In a robot's wrist, a small shaft runs in two ball bearings inside a cast aluminium body. This part keeps them from moving out of their bore. Datum: the shaft's axis and the floor of the pocket in which the part sits.

- Bore below the pocket: 24 mm. A shim ring, 19 mm inside and 23.9 mm outside, lies on the last bearing's outer ring, level with the pocket floor.
- The shaft has a 15 mm collar there and turns at up to 5,400 rpm; it must not touch.
- Pocket: 31 × 45 mm, corner radius 8 mm, 5.5 mm deep. A gear covers it and turns relative to the shaft; nothing may stand above the pocket.
- Two M3 threads, 8 mm deep, lie 16.5 mm each side of the axis along the pocket's length.
- Thrust: 60 N. Greased.
- Yearly need: 400.

Only the outer ring may be held, so the centre hole is 20.5 mm. It overlaps the shim by 1.7 mm all round and clears the turning collar by 2.75 mm.

The plate is 30 × 44 mm with 8 mm corners, which leaves 0.5 mm round it in the pocket. At 5 mm thick it stays 0.5 mm below the gear. Ordinary M3 heads are 3 mm high, so they are sunk 3.2 mm and bear on the remaining 1.8 mm.

The load is small. Between the screws, 33 mm apart, 60 N bends the section beside the hole at 60 × 33 / 4 / (9.5 × 5² / 6) = 13 MPa. Aluminium 6061-T6 is ample and keeps the wrist light. The outline and holes are laser-cut from sheet, and two counterbores finish it.

CAD program (CadQuery, mm):

```python
"""J6 retainer. Screwed to the wrist body, 0.5 clear of the flexspline."""

import cadquery as cq

CLEAR = {3: 3.4, 4: 4.5, 5: 5.5, 6: 6.6, 8: 9, 10: 11, 16: 18}
SINK = {3: 6.5, 4: 8, 5: 10, 6: 11, 8: 14.5, 10: 18, 16: 28}

J6_RETAINER_BOLTS = [(0, -16.5), (0, 16.5)]
J6_RETAINER_T = 5

result = (
    cq.Workplane("XY")
    .rect(30, 44)
    .extrude(J6_RETAINER_T)
    .edges("|Z")
    .fillet(8)
    .faces(">Z")
    .workplane(origin=(0, 0, J6_RETAINER_T))
    .hole(20.5)
    # Clearance holes from the faces that the heads bear on, which lie so deep in counterbores.
    .pushPoints(J6_RETAINER_BOLTS)
    .cboreHole(CLEAR[3], SINK[3], J6_RETAINER_T - 1.8)
)
```
